Needed: the rotating link between a gearbox shaft and the turntable of a robot's arm. Heights z are in mm along the shaft.

- Shaft: 25 mm journal up to z 23.9, then a 19 mm hexagon to z 39.8. An M6 end screw holds a 26 × 2 washer, which clamps the link down on the gearbox's worm wheel, whose face lies at z 12.
- Slewing bearing: inner ring 60 mm bore, z 14 to 27. A clamp ring, 67 outside and 37 inside, holds it from below with eight M3 on a 51 circle.
- Fixed collar round the flange: 89 mm bore, z 30 to 39, and under it a lip of 82 mm bore, z 27 to 30. Hosed water must not pass this gap.
- Turntable: underside at z 40, bore 36. Two 8 mm dowels at (0, ±29) reach 8 mm below it; M6 screws at (±16, ±34.5).
- 200 N m of torque, and 200 N m of tilting moment that must go into the bearing.
- 150 a year.

The tilting moment should go from turntable to bearing without bending the shaft, so the flange sits directly in the bearing's inner ring, against a 67 mm shoulder. The foot of this seat lies at z 14.1, 0.1 mm inside the ring, so the clamp ring bears on the bearing and not on the flange. The shaft's hexagon only turns it.

I turn it from 7075-T6, with bearing seat, seal groove and turntable pilot in one chucking, which keeps them true to each other. The hexagon is then broached.

Torque goes through the dowels: 200 / 0.058 = 3.4 kN each, which presses 54 MPa on an 8 × 8 mm hole wall. The M6 screws only hold the turntable down. A 35.96 mm pilot, 3 mm high, centres it.

For the seal, an 88.4 mm rim carries a groove of 85 mm diameter. A 2.5 mm O-ring has 2.0 mm of room there, a squeeze of 20 %. The four M6 holes and the hexagon run right through the flange inside this ring, so the turntable's screws, the end screw and its washer are bedded in sealant.

The model, in CadQuery:

```python
"""Turret flange."""

import math
import cadquery as cq

DECK_UNDER = 131


class BIG:
    bearing, bearing_in = (25, 47, 12), 12
    bearing_out = bearing_in + bearing[2]
    hub_top, hexagon = 40, 19


TURNTABLE_Z = 137
TURNTABLE_T = 6
TURRET_GEAR_Z = TURNTABLE_Z - BIG.hub_top
TURRET_FLANGE_D = 88.4
TURRET_RING = (85, 2.5)
SLEW_BEARING, SLEW_Z, SLEW_SHOULDER, SLEW_CLAMP, SLEW_CLAMP_R = (60, 90, 13), 14, 67, (37, 3), 25.5  # crossed rollers
SLEW_TOP = SLEW_Z + SLEW_BEARING[2]
COLLAR_Z = (20, 30, DECK_UNDER - TURRET_GEAR_Z)
TURNTABLE_SCREWS = [(x, y) for x in (-16, 16) for y in (-34.5, 34.5)]
TURNTABLE_PILOT, TURNTABLE_DOWEL, TURNTABLE_DOWELS = (36, 3), (8, 14), [(0, -29), (0, 29)]  # the dowels carry the turret's torque
PITCH = {2: 0.4, 3: 0.5, 4: 0.7, 5: 0.8, 6: 1, 8: 1.25}


def polar(r, angle):
    return r * math.cos(math.radians(angle)), r * math.sin(math.radians(angle))


def ring(r, count, start=0):
    return [polar(r, start + 360 * k / count) for k in range(count)]


TURRET_RING_Z = COLLAR_Z[2] + 2
SEAL_BORE, FLANGE_UNDER, SLEW_CLAMP_SCREWS = TURRET_FLANGE_D + 0.6, COLLAR_Z[1] + 1, ring(SLEW_CLAMP_R, 8, 22.5)


def flange_blank():
    """The turned piece, with its corners chamfered."""
    c = 0.3
    bottom, clamp_z, top = BIG.bearing_in, SLEW_Z + 0.1, BIG.hub_top + TURNTABLE_PILOT[1]
    clamp_r, bearing_r, shoulder_r = (SLEW_CLAMP[0] - 1) / 2, SLEW_BEARING[0] / 2, SLEW_SHOULDER / 2
    flange_r, groove_r = TURRET_FLANGE_D / 2, (SEAL_BORE - 1.6 * TURRET_RING[1]) / 2
    groove_z0, groove_z1 = TURRET_RING_Z - 1.6, TURRET_RING_Z + 1.6
    pilot_r, recess_r = (TURNTABLE_PILOT[0] - 0.04) / 2, 28 / 2
    seat_r, hex_r = (BIG.bearing[0] - 0.02) / 2, BIG.hexagon / 2
    outside = [
        (clamp_r - c, bottom), (clamp_r, bottom + c), (clamp_r, clamp_z),
        (bearing_r - c, clamp_z), (bearing_r, clamp_z + c), (bearing_r, SLEW_TOP),
        (shoulder_r - c, SLEW_TOP), (shoulder_r, SLEW_TOP + c), (shoulder_r, FLANGE_UNDER),
        (flange_r - c, FLANGE_UNDER), (flange_r, FLANGE_UNDER + c),
        (flange_r, groove_z0 - c), (flange_r - c, groove_z0), (groove_r, groove_z0),
        (groove_r, groove_z1), (flange_r - c, groove_z1), (flange_r, groove_z1 + c),
        (flange_r, BIG.hub_top - c), (flange_r - c, BIG.hub_top), (pilot_r, BIG.hub_top),
        (pilot_r, top - c), (pilot_r - c, top),
    ]
    # the chamfers at the hexagon's ends run on into the metal that the hexagon removes
    bore = [
        (recess_r + c, top), (recess_r, top - c), (recess_r, BIG.hub_top),
        (hex_r + c, BIG.hub_top), (hex_r - c, BIG.hub_top - 2 * c),
        (hex_r - c, BIG.bearing_out + 2 * c), (hex_r + c, BIG.bearing_out),
        (seat_r, BIG.bearing_out), (seat_r, bottom + c), (seat_r + c, bottom),
    ]
    return cq.Workplane("XZ").polyline(outside + bore).close().revolve(360, (0, 0), (0, 1))


flange = (
    flange_blank()
    .copyWorkplane(cq.Workplane("XY", origin=(0, 0, BIG.bearing_out)))
    .polyline(ring(BIG.hexagon / math.sqrt(3), 6, 30)).close()
    .cutBlind(BIG.hub_top - BIG.bearing_out)
)

flange = (
    flange
    .copyWorkplane(cq.Workplane("XY", origin=(0, 0, BIG.hub_top)))
    .pushPoints(TURNTABLE_SCREWS).circle(6 / 2).cutBlind(FLANGE_UNDER - BIG.hub_top)
    .pushPoints(TURNTABLE_DOWELS).circle(TURNTABLE_DOWEL[0] / 2)
    .cutBlind(-(TURNTABLE_DOWEL[1] - TURNTABLE_T + 0.5))
)

# blind M3 threads, with the tap drill's room under them
flange = (
    flange
    .copyWorkplane(cq.Workplane("XY", origin=(0, 0, SLEW_Z + 0.1)))
    .pushPoints(SLEW_CLAMP_SCREWS).circle(3 / 2).cutBlind(8)
    .pushPoints(SLEW_CLAMP_SCREWS).circle((3 - PITCH[3]) / 2).cutBlind(8 + 2 * PITCH[3])
)

result = flange
```
